- Job: passes the push of a screwdriver to the rocker that releases a busbar adapter.
- Tunnel in the housing: 4.9 mm wide and 7.3 mm high, open at the front face, which is the datum.
- The tunnel's floor ends in a sharp edge 14 mm behind the face; beyond it there is free room below.
- The rocker's round cam (radius 2.3 mm) rests 20.2 mm behind the face, with its centre 0.45 mm below the tunnel's middle, and is to be pushed 6.2 mm further with about 12 N.
- A spring behind the rocker returns the piece, which must not come out at the front or stand proud.
- It goes in from the front, after the rocker, its spring and its pin.
- The screwdriver must not slip off sideways.

This is a slide, 4.2 × 6.6 mm in section and 20 mm long, so it has play in the tunnel and ends at the cam. Its front lies 0.2 mm below the face, with a slot 1.2 mm wide and 1 mm deep for the screwdriver.

To go in from the front and stay there, it carries a sprung heel on its underside. The heel's arm is 1.2 mm thick, with a 1.2 mm slit above it, and the heel drops behind the floor's edge at 14 mm. On the way in it is lifted by 0.7 mm about 12 mm from its root: 1.5 × 1.2 × 0.7 / 12² = 0.9%. Unfilled PA6 V0 bends that far easily and slides well, and 12 N asks for no glass fibre.

Pockets on both sides leave a 2 mm web, which keeps the walls even. The mould parts in the middle plane, with one slide for the screwdriver's slot.

The model, in OpenSCAD:

```openscad
// Button. Release slide with a slot for the screwdriver that pushes it. It goes in from the front until its heel snaps behind the shelf, which is the tunnel's floor.
// x runs from the tunnel's middle, y back from the housing's front face, z up from the housing's lower end.

$fn = 96;

WALL = 2;
DRAFT = 0.5;
PLAY = 0.2;
SIDES = [-1, 1];
TUNNEL = [190.3, 197.6];  // z of the button's window
BARB = 0.8;
LATCH_THICK = 3.8;
CAM_Y = 22.5;
CAM_R = 2.3;
SHELF = 14;
HEEL = 2.5;
BARB_ARM = 1.2;
eps = 0.01;

low = TUNNEL[0] + 0.3;
high = TUNNEL[1] - 0.4;
end = CAM_Y - CAM_R;
arm = low + BARB_ARM;
slit = low + 2 * BARB_ARM;
heel = low - PLAY - BARB;
tip = SHELF + HEEL;

function narrowed(size, depth) = [for (s = size) s - 2 * depth * tan(DRAFT)];

// Drafted cutter along +z. It narrows with depth, and is true to size at z = 0.
module pocket(size, depth) {
    mouth = narrowed(size, -eps);
    floor_size = narrowed(size, depth);
    translate([0, 0, -eps])
        linear_extrude(height = depth + eps, scale = [floor_size[0] / mouth[0], floor_size[1] / mouth[1]])
            square(mouth, center = true);
}

module button() {
    difference() {
        rotate([90, 0, 90])
            linear_extrude(height = LATCH_THICK + 2 * PLAY, center = true)
                polygon([[PLAY, low], [SHELF, low], [SHELF, heel], [SHELF + 0.5, heel], [tip, low], [tip, arm], [HEEL, arm], [HEEL, slit],
                         [tip + 1, slit], [tip + 1, low], [end, low], [end, high], [PLAY, high]]);

        // screwdriver slot
        translate([0, PLAY, (low + high) / 2])
            rotate([-90, 0, 0])
                pocket([1.2, high - low - 1.6], 1.2 - PLAY);

        // side pockets, with a web between them
        for (s = SIDES)
            translate([s * LATCH_THICK, (HEEL + end - WALL) / 2, (slit + high) / 2])
                rotate([0, -s * 90, 0])
                    pocket([high - slit - 2 * BARB_ARM, end - WALL - HEEL], LATCH_THICK - WALL / 2);
    }
}

button();
```
